This is one half of the armour on a white exhibition arm's upper link, on the side where the hinges are driven; three a year. Take the shoulder hinge as origin, y up, x toward the bulge, z out from the arm's middle plane. The elbow hinge is at (0, -225). A metal side plate, with its outside at z = 47, has M4 threads at (55, -82) and (20, -145). At each hinge, drums 100 mm across and 80 mm wide turn behind that plate; the shoulder swings ±45 degrees and the elbow from -90 to +55. Four screws with 8.5 mm heads on a 58 mm circle must stay reachable at each hinge, under caps whose 71.6 mm spigots plug in at z = 66 and are glued to the armour. The armour should bulge to about 140 mm on one side. It carries only itself.

The shape is a hollow, bevelled shell with raised bosses over both hinges. A mould for three would never pay, and powder printing in PA12 needs neither draft nor supports, so the hollow can follow the outside with a 2.5 mm wall.

Each boss has a 72 mm opening. The screw heads reach 66.5 mm across, so a key gets to them, and the caps' spigots drop in with 0.4 mm of play. Glue holds the caps, not the fit. Once they are in, the hinge screws are reached by undoing the two M4 screws and lifting this half off, caps and all.

Up to z = 41.5 the walls are cut away around the hinges, 54 mm from the elbow's axis, which leaves 4 mm round its drum. Without this, the neighbouring links would strike the shell as they swing.

Two posts stand on the metal plate and leave 3 mm of nylon under each M4 head. That is enough for a cover, and the screws are tightened only lightly. A shallow panel and a raised rib are there for looks.

The model, in CadQuery:

```python
"""Upper shell."""

import cadquery as cq

UPPER_ARM = 225
DRUM_R = 50
FORK_HALF = 41
SIDE_PLATE = 6
UPPER_SCREWS = [(55, -82), (20, -145)]
SHELL_WALL = 2.5
SHELL_BEVEL = 10
KNUCKLE_R = 48
KNUCKLE_TOP = 66
BIG_OPENING = 72
UPPER_OUTLINE = [(-44, 18), (-44, -18), (-12, -53), (-12, -172), (-44, -207), (-44, -243), (-18, -269), (18, -269), (66, -256), (138, -196), (118, -22),
                 (62, 24), (18, 44), (-18, 44)]
UPPER_PANEL = [(72, -60), (72, -170), (116, -186), (101, -44)]
PANEL_CORNER = 6
UPPER_HALF = 60
CLEAR = {3: 3.4, 4: 4.5, 5: 5.5, 6: 6.6, 8: 9, 10: 11, 12: 13.5}


def inset(points, by):
    """An anticlockwise outline with its edges moved inward."""
    moved = []
    for k in range(len(points)):
        before, here, after = (cq.Vector(*points[j % len(points)]) for j in (k - 1, k, k + 1))
        a, b = (here - before).normalized(), (after - here).normalized()
        corner = here + (b - a) * (by / a.cross(b).z)
        moved.append((corner.x, corner.y))
    return moved


def level(z):
    return cq.Workplane("XY", origin=(0, 0, z))


def prism(points, bottom, top):
    return level(bottom).polyline(points).close().extrude(top - bottom)


def bevelled(points, bottom, top, bevel):
    """A slab whose upper edges are bevelled at 45 degrees."""
    rim = (
        level(top - bevel).polyline(points).close()
        .workplane(offset=bevel).polyline(inset(points, bevel)).close()
        .loft(ruled=True)
    )
    return prism(points, bottom, top - bevel).union(rim)


def below(y):
    return [(-150, y - 150), (150, y - 150), (150, y), (-150, y)]


PLATE_TOP = FORK_HALF + SIDE_PLATE
SHELL_GRIP = 3  # plastic under a shell screw's head
SHOULDER_ROOM = [(-100, -54), (0, -54), (54, -54), (54, 0), (76, 8), (76, 100), (-100, 100)]
half = UPPER_HALF
swing = DRUM_R + 4
floor = FORK_HALF + 0.5
knuckles = [(0, 0), (0, -UPPER_ARM)]

# Outer form: bevelled slab, hinge bosses, raised strip and sunk panel
shell = bevelled(UPPER_OUTLINE, 0, half, SHELL_BEVEL)
for x, y in knuckles:
    boss = level(floor).center(x, y).circle(KNUCKLE_R).extrude(KNUCKLE_TOP - floor).faces(">Z").chamfer(3)
    shell = shell.union(boss)
rib = (
    cq.Workplane("XY")
    .box(8, 120, half - 26, centered=(True, True, False))
    .rotate((0, 0, 0), (0, 0, 1), 6.5)
    .translate((127, -100, 0))
)
shell = shell.union(rib)
shell = shell.cut(prism(UPPER_PANEL, half - 1.2, half).edges("|Z").fillet(PANEL_CORNER))

# Hollow inside
cavity = inset(UPPER_OUTLINE, SHELL_WALL)
shell = shell.cut(bevelled(cavity, 0, half - SHELL_WALL - 0.5, SHELL_BEVEL - SHELL_WALL + 0.5))

# Hinge openings
shell = shell.cut(level(0).pushPoints(knuckles).circle(BIG_OPENING / 2).extrude(KNUCKLE_TOP))
shell = shell.cut(level(floor).pushPoints(knuckles).circle(KNUCKLE_R - SHELL_WALL).extrude(KNUCKLE_TOP - 4 - floor))

# What is cut away between the cheeks for the next link's swing
for room in (SHOULDER_ROOM, below(swing - UPPER_ARM)):
    shell = shell.cut(prism(room, 0, floor))

# Screw posts with sunk heads
shell = shell.union(level(PLATE_TOP).pushPoints(UPPER_SCREWS).circle(7).extrude(half - PLATE_TOP - 1.5))
shell = shell.cut(level(PLATE_TOP).pushPoints(UPPER_SCREWS).circle(CLEAR[4] / 2).extrude(half - PLATE_TOP))
shell = shell.cut(level(PLATE_TOP + SHELL_GRIP).pushPoints(UPPER_SCREWS).circle(9 / 2).extrude(half - PLATE_TOP - SHELL_GRIP))

result = shell
```
